- Lid of a spraying drone's 70 L tank. It comes off by hand for washing and carries a smaller filler cap.
- Datum: the neck's rim and axis; z up.
- Neck: 186 mm outside and 181.3 mm inside, with four lugs out to radius 97. Their undersides ramp down to z = -19 and leave gaps between them.
- Gasket: foam ring 185 x 172 x 5 mm on the rim, to be squeezed by 1.5 mm.
- Filler: a 78 mm neck with its rim at z = 36. The cap's hinge pin is at x = -44, z = 31 and its latch's pin at x = 44.5, z = 22, both 3 x 20 mm along y. Cap and latch are 14.2 mm wide there.
- The latch's spring, 5 mm in diameter, pushes outward from x = 39.9 at z = 13.5.
- Two push-in air valves for 10 mm holes at x ±72.
- Pesticide, sun, wet gloves; 20,000 a year.

Polypropylene resists spray chemicals and gives a little, which suits a lid turned on by hand. It must be a UV-stabilised grade, for plain polypropylene turns brittle in the sun. It is moulded in one piece with its filler neck.

Four lugs inside the skirt pass between those of the neck and slide down the ramps, which press the foam from 5 to 3.5 mm. Such lugs are undercuts. I form each through a window in the roof above it, so the mould needs no slide. The windows reach in over the gasket's outer part, to radius 91.9 mm. The rim begins at 90.65 mm, so the foam still seals inside them, but on only 1.25 mm of the rim's width, less up to 0.3 mm where the lid sits off centre.

The skirt is 213 mm across, about 217 mm over its twelve grips for wet gloves. A low ring under the roof holds the stretched gasket when the lid is off.

A pair of cheeks on each side of the filler neck takes the pins, with 14.4 mm or more between them. Their holes are drilled to 2.9 mm so that the pins press in. A small cradle seats the spring. The air valves stand on raised domes, clear of puddles.

The part in FreeCAD (millimetres):

```python
"""Tank lid. The origin is on the neck's axis, and the neck's rim is at z = 846."""

import FreeCAD as App
import Part
from FreeCAD import Vector
from math import radians, tan

SHUT_OFF = 4  # where steel shuts on steel
LONG_DRAFT = 1.5  # of the grips
SIDES = (1, -1)
NECK_D = 186
NECK_TOP = 846
LID_D, LID_Z, LID_WALL, FILLER_D, FILLER_TOP = 218, 824, 2.5, 78, 882
CHEEK_GAP, CHEEK_T, CHEEK_REACH, FILLER_PIN = 7.4, 2.8, 49, (3, 20)  # a pair of cheeks on each side of the filler neck: the hinge and the latch
CAP_PIN = (-44, 877)
HOOK_PIN = (44.5, 868)
HOOK_SPRING, HOOK_SPRING_Z, HOOK_SPRING_SEAT = (0.5, 5, 5, 10), 859.5, 39.9  # wire, outside, coils, free length; it presses with 4 N
BREATHERS, BREATHER_D = [(-72, 0), (72, 0)], 10  # air follows the liquid through these
LID_GASKET, LID_GASKET_RING, LID_SQUEEZE = 5, (185, 172), 1.5
LUGS = 4
LUG_H = 3
LUG_R = 97
LID_LUG_HALF = 18
O, Y, Z = Vector(0, 0, 0), Vector(0, 1, 0), Vector(0, 0, 1)


def pad(x0, x1, y0, y1, z0, z1, draft=0):
    """A block that narrows by the draft toward z1."""
    d = (z1 - z0) * tan(radians(draft))
    # a wedge narrows along y: turn its y to z, its z to x and its x to y
    wedge = Part.makeWedge(y0, z0, x0, x0 + d, y0 + d, y1, z1, x1, x1 - d, y1 - d)
    return wedge.rotated(O, Vector(1, 1, 1), 120)


def spun(profile, angle=360):
    """Revolves (radius, height) points about z. A partial turn is centred on +x."""
    points = [Vector(r, 0, z) for r, z in profile]
    face = Part.Face(Part.makePolygon(points + points[:1]))
    return face.revolve(O, Z, angle).rotated(O, Z, -angle / 2)


def ring(d, bore, z0, z1, angle=360):
    return spun([(bore / 2, z0), (d / 2, z0), (d / 2, z1), (bore / 2, z1)], angle)


def around(solid, count):
    return [solid.rotated(O, Z, i * 360 / count) for i in range(count)]


def drafted_disc(d, at, z0, z1, draft):
    r = d / 2
    return Part.makeCone(r, r - (z1 - z0) * tan(radians(draft)), z1 - z0, Vector(at[0], at[1], z0))


LID_ROOF = NECK_TOP + LID_GASKET - LID_SQUEEZE
LID_TOP = LID_ROOF + LID_WALL
DOME_Z = LID_TOP + 8


def pin_hole(at, d, half):
    return Part.makeCylinder(d / 2, 2 * half + 1, Vector(at[0], -half, at[1]), Y)


def lid_lugs(z0, z1, outside):
    lug = pad(80, 110, -LID_LUG_HALF, LID_LUG_HALF, z0, z1)
    return around(lug.common(ring(2 * outside, NECK_D + 0.6, z0, z1, 60)), LUGS)


def lug_windows():
    """The mould forms each lug through a slot in the roof."""
    z, inner, outer = LID_Z + LUG_H, NECK_D / 2 + 0.1, LUG_R + 0.6
    window = pad(80, 110, -LID_LUG_HALF - 0.2, LID_LUG_HALF + 0.2, z, LID_TOP, -SHUT_OFF)
    sector = spun([(inner, z), (outer, z), (outer + 0.3, LID_TOP), (inner - 1.35, LID_TOP)], 60)
    return around(window.common(sector), LUGS)


def spring_slot():
    """A round-bottomed slot, open at the top."""
    x, z, w = HOOK_SPRING_SEAT, HOOK_SPRING_Z, (HOOK_SPRING[1] + 0.1) / 2
    bottom = Part.Arc(Vector(x, -w, z), Vector(x, 0, z - w), Vector(x, w, z)).toShape()
    sides = Part.makePolygon([Vector(x, w, z), Vector(x, w, FILLER_TOP), Vector(x, -w, FILLER_TOP), Vector(x, -w, z)])
    return Part.Face(Part.Wire([bottom] + sides.Edges)).extrude(Vector(2, 0, 0))


r, neck, filler = LID_D / 2, LUG_R + 0.5, FILLER_D / 2
body = spun([(neck, LID_Z), (neck + 2.4, LID_Z), (neck + 2.7, LID_ROOF), (r - 5.5, LID_ROOF), (r - 5, LID_Z), (r - 2.4, LID_Z), (r - 3, LID_TOP - 1.5), (r - 4.5, LID_TOP),
             (filler + 0.8, LID_TOP), (filler, FILLER_TOP), (filler - 3, FILLER_TOP), (filler - 2.3, LID_ROOF), (neck - 0.2, LID_ROOF)])

added = around(pad(r - 4, r - 0.8, -9, 9, LID_Z, LID_TOP - 2, LONG_DRAFT), 12)  # grips
for s in SIDES:
    y0, y1 = sorted((s * (CHEEK_GAP - 0.2), s * (CHEEK_GAP + CHEEK_T)))
    added += around(pad(filler - 2.2, CHEEK_REACH, y0, y1, LID_TOP, FILLER_TOP - 0.4, 0.6), 2)
added.append(pad(filler - 1, HOOK_SPRING_SEAT + 1.4, -4, 4, LID_TOP, HOOK_SPRING_Z + 3, 0.6))  # a cradle for the latch's spring
added.append(ring(LID_GASKET_RING[1] + 3.5, LID_GASKET_RING[1], LID_ROOF - 3, LID_ROOF))  # the gasket is stretched over it
added += lid_lugs(LID_Z, LID_Z + LUG_H, neck + 1)
added += [drafted_disc(22, at, LID_TOP, DOME_Z, 10) for at in BREATHERS]

removed = [spring_slot()] + lug_windows()
for at in BREATHERS:
    removed.append(drafted_disc(17, at, LID_ROOF, DOME_Z - LID_WALL, 10))
    removed.append(Part.makeCylinder(BREATHER_D / 2, DOME_Z - LID_ROOF, Vector(at[0], at[1], LID_ROOF)))
removed += [pin_hole(at, FILLER_PIN[0] - 0.1, CHEEK_GAP + CHEEK_T) for at in (CAP_PIN, HOOK_PIN)]

result = body.multiFuse(added).removeSplitter().cut(removed).removeSplitter()
Part.show(result)
```
